Two upright cheeks carry the pad under a jack's saddle and straddle the tip of the lift arm. Design the cheek.

Datum: the tip pin's axis, jack lowered. The link pin is 26 mm ahead and 22 mm below. Both pins are 15.85 mm in diameter and run in 16 mm holes. The steel pad's underside is 22.5 mm above; the pad is 45 mm long, centred over the tip pin, and 74 mm wide. Across the jack, the arm's face is 30 mm from the middle and a levelling link's is 42 mm, with a 3 mm washer before it.

The floor is 43 mm below the datum. As the arm rises, the link pin's axis passes 24.1 mm from the axis of a 19 mm axle.

Worst load per cheek, with the car on one edge of the saddle: 28 kN at the tip pin and 20 kN at the link pin. Our dies take 8 mm steel. 100,000 a year, in damp workshops.

The space between arm and washer is 9 mm. An 8 mm cheek fits it with 1 mm of play in all, and is the most the dies take. In S355 the tip pin bears with 28 kN / (8 × 15.85) = 221 MPa, and the link pin with about 160.

The outline is the shortest one round three things: a 15 mm radius about the tip pin, a 14 mm radius about the link pin, and a straight top edge under the pad. The 14 mm is set by the axle, which the toe passes with 0.6 mm to spare. It also leaves 7 mm to the floor.

The cheek is blanked flat, and the same piece serves both sides. The metal beside the pins is thinner than the sheet, too little for clean piercing. The pin holes are therefore drilled after both cheeks are welded to the pad, which also lines them up. The welded carrier is zinc plated.

The model, in FreeCAD:

```python
"""Carrier cheek. From the tip pin."""

import math

import FreeCAD as App
import Part
from FreeCAD import Vector

PIVOT = Vector(0, 106, 0)
STUD = Vector(26, 84, 0)
TIP = Vector(234.5, 43, 0)  # arm's tip pin
TOE = TIP + STUD - PIVOT  # the link pin closes the parallelogram
TIP_PIN_D = 16
LINK_PIN_D = 16
CARRIER_T, CARRIER_TOP, CARRIER_PAD = 8, 38.5, (45, 74, 16)  # the carrier straddles the arm
CARRIER_EYE, CARRIER_TOE = 15, 14

toe = TOE - TIP
pad_x = (CARRIER_PAD[0] - CARRIER_T) / 2
pad_y = CARRIER_TOP - CARRIER_PAD[2] - CARRIER_T / 2

# corner rounds of the outline, counterclockwise: x, y, radius
rounds = [
    (0, 0, CARRIER_EYE),
    (toe.x, toe.y, CARRIER_TOE),
    (pad_x, pad_y, CARRIER_T / 2),
    (-pad_x, pad_y, CARRIER_T / 2),
]


def tangent_angle(a, b):
    """Direction of the outward normal of the line that touches rounds a and b."""
    dx, dy = b[0] - a[0], b[1] - a[1]
    return math.atan2(dy, dx) - math.acos((a[2] - b[2]) / math.hypot(dx, dy))


def on_round(c, angle):
    return Vector(c[0] + c[2] * math.cos(angle), c[1] + c[2] * math.sin(angle), 0)


angles = [tangent_angle(c, rounds[(i + 1) % len(rounds)]) for i, c in enumerate(rounds)]

outline = []
for i, c in enumerate(rounds):
    start, end = angles[i - 1], angles[i]
    middle = start + (end - start) % (2 * math.pi) / 2
    following = rounds[(i + 1) % len(rounds)]
    outline.append(Part.Arc(on_round(c, start), on_round(c, middle), on_round(c, end)).toShape())
    outline.append(Part.LineSegment(on_round(c, end), on_round(following, end)).toShape())

cheek = Part.Face(Part.Wire(outline)).extrude(Vector(0, 0, CARRIER_T))
tip_pin = Part.makeCylinder(TIP_PIN_D / 2, CARRIER_T)
link_pin = Part.makeCylinder(LINK_PIN_D / 2, CARRIER_T, toe)

result = cheek.cut(tip_pin).cut(link_pin)
Part.show(result)
```
